For sweeping open areas and corners of an aquarium bed, a siphon needs a tip that draws along a strip at least 40 mm wide. It pushes 20 mm onto a rigid tube, 13 mm outside and 11 mm inside, measured from the tip's open end, must hold there in use and pull off by hand, and may let in no stone much over 3 mm, since the valves further along would not pass it. Its openings must not choke a flow of 3 l/min, it works in fresh and salt water, and 200,000 a year are needed.

A mouth 45 mm wide and 3.5 mm high gives the strip with some to spare. It opens about 155 mm², and the narrowest section inside 80 mm², where 3 l/min runs at 0.6 m/s. Inside, the gap closes to about 3 mm, which stops larger stones. One between the two sizes can lodge there, and a slightly smaller one at the sides, where the gap goes on closing to 2.7 mm. Poking from the front would only wedge it tighter, so the tip is pulled off the tube and the stone pushed out forward with a wire through the socket.

The outside is a round socket, 17 mm across, that fades as a cone into a fan 8 mm thick and about 51 mm wide, with rounded edges and corners.

It is one polypropylene moulding. A round core forms the socket and draws out backward. A flat core forms the fan and draws out forward, which is why the gap is widest at the mouth. Two halves welded together would add a seam and a step.

Three ribs in the socket bite the tube by 0.12 mm, so the tip holds by friction and pulls off.

The model, in FreeCAD:

```python
"""Flat nozzle."""

import FreeCAD as App
import Part
from FreeCAD import Vector
from math import atan2, cos, radians, sin, sqrt, tan

LONG_DRAFT = 0.6
LONG_TAPER = tan(radians(LONG_DRAFT))
WALL, EDGE_R = 2, 0.5
LEAD_IN = 0.5
TUBE_D = 13
TIP_D = 17
SOCKET_L, SOCKET_PLAY, TIP_BORE = 20, 0.15, 12
GRIPS, GRIP_W, GRIP_L, GRIP_BITE = 3, 1.2, 16, 0.12  # ribs that hold a tip on the tube
NOZZLE_L, CONE_END, MOUTH_SAG = 61.5, 43, 1.2
FAN_START, FAN_ROOT_W, FAN_END, FAN_W = 13, 12, 63.5, 56  # corners of the fan before it is rounded
FAN_T, FAN_CORNER_R, FAN_EDGE_R, FAN_BLEND = 8, 4.5, 3.7, 4
MOUTH_W, MOUTH_GAP, MOUTH_L, THROAT_W = 45, 3.5, 5.5, 16  # the gap narrows to 3, and keeps out stones that the valves would not pass

ORIGIN = Vector(0, 0, 0)
X_AXIS = Vector(1, 0, 0)


def prism(corners, height):
    """A closed outline in XY, extruded evenly to both sides of the plane."""
    points = [Vector(x, y, -height / 2) for x, y in corners]
    return Part.Face(Part.makePolygon(points + points[:1])).extrude(Vector(0, 0, height))


def tip_socket():
    """The room for the 13 mm tube. Three ribs grip the tube and flex it, so a tip holds and still pulls off by hand."""
    r = TUBE_D / 2 + SOCKET_PLAY
    mouth = r + SOCKET_L * LONG_TAPER
    grip = TUBE_D / 2 - GRIP_BITE
    room = Part.makeCone(mouth, r, SOCKET_L, ORIGIN, X_AXIS)
    rib = prism([
        (SOCKET_L - GRIP_L, mouth),
        (SOCKET_L - GRIP_L + WALL, grip + (GRIP_L - WALL) * LONG_TAPER),
        (SOCKET_L, grip),
        (SOCKET_L, mouth),
    ], GRIP_W)
    for k in range(GRIPS):
        room = room.cut(rib.rotated(ORIGIN, X_AXIS, 90 + k * 360 / GRIPS))
    return room


def slot(x, width, gap):
    """A slot outline across the X axis, with round ends."""
    r = gap / 2
    y = width / 2 - r
    return Part.Wire([
        Part.LineSegment(Vector(x, -y, r), Vector(x, y, r)).toShape(),
        Part.Arc(Vector(x, y, r), Vector(x, y + r, 0), Vector(x, y, -r)).toShape(),
        Part.LineSegment(Vector(x, y, -r), Vector(x, -y, -r)).toShape(),
        Part.Arc(Vector(x, -y, -r), Vector(x, -y - r, 0), Vector(x, -y, r)).toShape(),
    ])


def nozzle_rooms():
    """The round room behind the socket, and the flat room behind the mouth."""
    round_room = tip_socket().fuse(
        Part.makeCone(
            TIP_BORE / 2,
            MOUTH_GAP / 2 - LEAD_IN,
            CONE_END - 2 * WALL - SOCKET_L,
            Vector(SOCKET_L, 0, 0),
            X_AXIS,
        )
    )
    slots = [
        slot(x, width, MOUTH_GAP - 2 * (NOZZLE_L - x) * LONG_TAPER)
        for x, width in ((SOCKET_L + WALL, THROAT_W), (NOZZLE_L - MOUTH_L, MOUTH_W), (NOZZLE_L, MOUTH_W + LEAD_IN))
    ]
    flat_room = Part.makeLoft(slots, True, True).removeSplitter()
    return round_room, flat_room


def mouth_cut():
    """What lies beyond the nozzle's slightly hollow mouth."""
    z = -FAN_T
    arc = Part.Arc(
        Vector(NOZZLE_L, -MOUTH_W / 2, z),
        Vector(NOZZLE_L - MOUTH_SAG, 0, z),
        Vector(NOZZLE_L, MOUTH_W / 2, z),
    ).toShape()
    rest = Part.makePolygon([
        Vector(NOZZLE_L, MOUTH_W / 2, z),
        Vector(NOZZLE_L, FAN_W / 2, z),
        Vector(2 * NOZZLE_L, FAN_W / 2, z),
        Vector(2 * NOZZLE_L, -FAN_W / 2, z),
        Vector(NOZZLE_L, -FAN_W / 2, z),
        Vector(NOZZLE_L, -MOUTH_W / 2, z),
    ])
    return Part.Face(Part.Wire([arc, *rest.Edges])).extrude(Vector(0, 0, 2 * FAN_T))


def round_tip():
    """The round tip and its cone, with a soft bend between them."""
    r = TIP_D / 2
    bend_x, bend_r = SOCKET_L + 1, 30
    end_r = FAN_T / 2 - LEAD_IN
    slope = atan2(r - end_r, CONE_END - bend_x)
    reach = bend_r * tan(slope / 2)
    inset = EDGE_R * (1 - sqrt(0.5))

    edge_start, edge_mid, edge_end = Vector(0, r - EDGE_R, 0), Vector(inset, r - inset, 0), Vector(EDGE_R, r, 0)
    bend_start = Vector(bend_x - reach, r, 0)
    bend_mid = bend_start + Vector(bend_r * sin(slope / 2), -bend_r * (1 - cos(slope / 2)), 0)
    bend_end = Vector(bend_x + reach * cos(slope), r - reach * sin(slope), 0)
    cone_end = Vector(CONE_END, end_r, 0)
    axis_end = Vector(CONE_END, 0, 0)

    section = Part.Wire([
        Part.LineSegment(ORIGIN, edge_start).toShape(),
        Part.Arc(edge_start, edge_mid, edge_end).toShape(),
        Part.LineSegment(edge_end, bend_start).toShape(),
        Part.Arc(bend_start, bend_mid, bend_end).toShape(),
        Part.LineSegment(bend_end, cone_end).toShape(),
        Part.LineSegment(cone_end, axis_end).toShape(),
        Part.LineSegment(axis_end, ORIGIN).toShape(),
    ])
    return Part.Face(section).revolve(ORIGIN, X_AXIS, 360)


def nozzle_outside():
    fan = prism([
        (FAN_START, -FAN_ROOT_W / 2),
        (FAN_END, -FAN_W / 2),
        (FAN_END, FAN_W / 2),
        (FAN_START, FAN_ROOT_W / 2),
    ], FAN_T)
    # the two upright edges at the wide end
    corners = [e for e in fan.Edges if abs(e.CenterOfMass.z) < 1 and e.CenterOfMass.x > FAN_END - 1]
    fan = fan.makeFillet(FAN_CORNER_R, corners)
    # the rims of the top and the bottom, except at the root
    rims = [e for e in fan.Edges if abs(e.CenterOfMass.z) > 1 and e.CenterOfMass.x > FAN_START + 1]
    fan = fan.makeFillet(FAN_EDGE_R, rims)

    outside = fan.fuse(round_tip())
    # the curves where the round tip runs into the fan
    curves = [
        e for e in outside.Edges
        if e.CenterOfMass.x < CONE_END and not isinstance(e.Curve, (Part.Line, Part.Circle))
    ]
    return outside.makeFillet(FAN_BLEND, curves)


nozzle = nozzle_outside()
for hollow in (*nozzle_rooms(), mouth_cut()):
    nozzle = nozzle.cut(hollow)

result = nozzle
Part.show(result)
```
